**Background:** A plate under a robot's wrist carries the gripper's hanger, and leads cables and suction air through.

Depths are below the hub's face; x runs along the hanger, y toward it.

- Hub: pilot 40 × 3 mm, four M5 threads on 88 mm, a 5 mm dowel 44 mm out along x, 8 mm proud. Cables and air come through its 21 mm bore.
- Hanger: an upright plate 76 mm wide and 12 mm thick, its near face at y = 56 mm. At 8 mm depth it has three M4 screws of class 10.9, 24 mm apart, and two 4 mm dowels, 19 mm apart and 8 mm proud.
- Cables: leave on the axis through a rubber grommet for a 24 mm hole, 6 mm high, which closes it.
- Air: comes up from the gripper through a rubber sleeve, 15 mm across with a 9 mm bore, at x = 12, y = 19 mm.
- The gripper's top lies 36 mm deep.
- Load: 168 N sideways, 398 mm deep.
- 40 a year.

The hanger's joint is the hard one, because it sits on the plate's edge. A swing toward or away from it tips it with 168 × 0.39 = 66 N m. The plate is 16 mm thick, so the screws in mid-height have a lever of 8 mm and share 66 / 0.008 = 8.2 kN, or 2.7 kN each. Their threads are 14 mm deep for that.

Two dowels set the hanger level. One enters a round hole, the other a slot that points at it, so their distance may stray a little.

The plate is 112 mm square, which puts its edge at the hanger's face. Four M5 screws go up into the hub, with their heads sunk 6 mm.

The grommet closes the lower 6 mm of the 24 mm hole. A channel 9 mm deep in the top face therefore leads the air across to the sleeve's hole, 1 mm above the grommet.

All of this is flat faces, holes and short slots, so the plate is milled from 6061-T6.

CAD program (build123d, mm):

```python
"""Tool plate. The hub's face is z = 0 and z points up; y points away from the hanger, whose near face is at y = -56."""

from collections import namedtuple
from math import cos, radians, sin
from build123d import *

UP, DOWN = (0, 0, 1), (0, 0, -1)
FRONT = (0, -1, 0)
BOTH = (-1, 1)
STANDING = (Align.CENTER, Align.CENTER, Align.MIN)
HANGING = (Align.CENTER, Align.CENTER, Align.MAX)
Metric = namedtuple("Metric", "pitch clear head sink key")
METRIC = {2: Metric(0.4, 2.4, 3.8, 4.2, 1.5), 2.5: Metric(0.45, 2.9, 4.5, 5, 2), 3: Metric(0.5, 3.4, 5.5, 6, 2.5),
          4: Metric(0.7, 4.5, 7, 8, 3), 5: Metric(0.8, 5.5, 8.5, 9.5, 4), 6: Metric(1, 6.6, 10, 11, 5),
          8: Metric(1.25, 9, 13, 14.5, 6)}
EDGE = 0.6
LEAD_IN = 0.5
DOWEL_D = 5
DOWEL_LEN = 16
DOWEL_SEAT = DOWEL_LEN / 2 + 1
DOWEL_SLOT, DOWEL_SLOT_PLAY = 2, 0.02  # along and across the slot for the second dowel of each pair
SPIGOT = 3
HUB_CIRCLE, HUB_PILOT = 88, 40  # with a dowel on the screws' circle
TOOL_W, TOOL_T, HAND_OFFSET, HAND_H = 112, 16, 31, 185
BODY_W = 50
HANGER_T = 12
HANGER_TOP_XS = (-24, 0, 24)
HANGER_DOWEL_X = 9.5
DUCT_AT = (12, -19)
DUCT_D = 9
DUCT_OD = 14.5
DUCT_DEPTH = 9
DUCT_SEAT = 2
TOOL_BORE = 24
SINK = {"foot": 8, "top": 5.5, "rib": 6, "housing": 20, "gusset": 7, "cheek": 6.5, "block": 3, "flange": 6, "column": 5.5, "cap": 5, "hub": 4,
        "tool plate": 6, "hanger": 4, "extension": 4.5, "jaw": 3, "finger": 2.5, "pad": 2.5, "elbow stop": 6.5}


def spots(points, way=UP):
    return [Plane(p, z_dir=way).location for p in points]


def circle_of(d, count, z=0, way=UP, x=0):
    turns = [radians((k + 0.5) * 360 / count) for k in range(count)]
    return spots([(x + d / 2 * cos(t), d / 2 * sin(t), z) for t in turns], way)


def within(frames, places):
    return [f * p for f in (frames if isinstance(frames, list) else [frames]) for p in places]


def own(origin, places):
    """A pattern as the piece with that origin has it."""
    return within(origin.inverse(), places)


def sunk(places, depth):
    return [p * Pos(0, 0, -depth) for p in places]


HUB_DOWEL = Pos(HUB_CIRCLE / 2, 0)
HANGER_FACE = -BODY_W / 2 - HANGER_T
HANGER_TOP_HOLES = spots([(x, HANGER_FACE, HAND_H - TOOL_T / 2) for x in HANGER_TOP_XS], FRONT)
HANGER_DOWELS = spots([(s * HANGER_DOWEL_X, -TOOL_W / 2, -TOOL_T / 2) for s in BOTH], FRONT)


def disc(d, z0, z1, mode=Mode.ADD, x=0, y=0):
    with Locations((x, y, min(z0, z1))):
        Cylinder(d / 2, abs(z1 - z0), align=STANDING, mode=mode)


def bore(d, z0, z1, x=0, y=0):
    disc(d, z0, z1, Mode.SUBTRACT, x, y)


def lead_in(places, d):
    with Locations(*places):
        Cone(d / 2, d / 2 + LEAD_IN, LEAD_IN, align=HANGING, mode=Mode.SUBTRACT)


def seat(d, floor, mouth, x=0):
    """A bore that centres something, with a lead-in at its mouth."""
    bore(d, floor, mouth, x)
    lead_in([Pos(x, 0, mouth) * Rot(X=180 * (mouth < floor))], d)


def block(xs, ys, zs, mode=Mode.ADD):
    """A box between limits; a single number is a width about the middle."""
    limits = [sorted(v) if isinstance(v, tuple) else (-v / 2, v / 2) for v in (xs, ys, zs)]
    with Locations(tuple(low for low, high in limits)):
        Box(*(high - low for low, high in limits), align=Align.MIN, mode=mode)


def layer(sketch, z0, z1, mode=Mode.ADD):
    extrude(Pos(0, 0, z0) * sketch, amount=z1 - z0, dir=UP, mode=mode)


def pocket(sketch, z0, z1):
    layer(sketch, z0, z1, Mode.SUBTRACT)


def drill(places, d, depth):
    with Locations(*places):
        Cylinder(d / 2, depth, align=HANGING, mode=Mode.SUBTRACT)


def tap(places, m, depth, blind=True):
    drill(places, m, depth)
    if blind:
        drill(places, m - METRIC[m].pitch, depth + 3 * METRIC[m].pitch)


def clear(places, m, depth, counterbore=0):
    drill(places, METRIC[m].clear, depth)
    if counterbore:
        drill(places, METRIC[m].sink, counterbore)


def dowel_seats(places, d=DOWEL_D, depth=DOWEL_SEAT):
    """A hole for the first dowel of a pair, and for the second a slot that points at it, so that their distance may stray."""
    hole, slot = places
    drill([hole], d, depth)
    mouth = Plane(slot.position, x_dir=hole.position - slot.position, z_dir=slot.z_axis.direction)
    extrude(mouth * round_ended(d + DOWEL_SLOT, d + DOWEL_SLOT_PLAY), amount=depth, dir=-mouth.z_dir, mode=Mode.SUBTRACT)


def round_ended(length, width, x=0):
    with BuildSketch() as s:
        with Locations((x, 0)):
            SlotOverall(length, width)
    return s.sketch


in_hand = Pos(0, HAND_OFFSET, HAND_H)
with BuildPart() as p:
    block(TOOL_W, TOOL_W, (-TOOL_T, 0))
    chamfer(p.edges().filter_by(Axis.Z), EDGE)
    seat(HUB_PILOT, -SPIGOT - LEAD_IN, 0)
    bore(TOOL_BORE, -TOOL_T, 0)
    with BuildSketch() as duct:  # the arm draws air from the gripper through here
        SlotCenterPoint((DUCT_AT[0] / 2, DUCT_AT[1] / 2), DUCT_AT, DUCT_D + 1)
    pocket(duct.sketch, -DUCT_DEPTH, 0)
    bore(DUCT_D, -TOOL_T, 0, *DUCT_AT)
    bore(DUCT_OD, -TOOL_T, DUCT_SEAT - TOOL_T, *DUCT_AT)
    clear(circle_of(HUB_CIRCLE, 4, -TOOL_T, DOWN), 5, TOOL_T, SINK["tool plate"])
    tap(own(in_hand, sunk(HANGER_TOP_HOLES, HANGER_T)), 4, 14)
    dowel_seats(HANGER_DOWELS, 4)
    drill([HUB_DOWEL], DOWEL_D, DOWEL_SEAT)

result = p.part
```
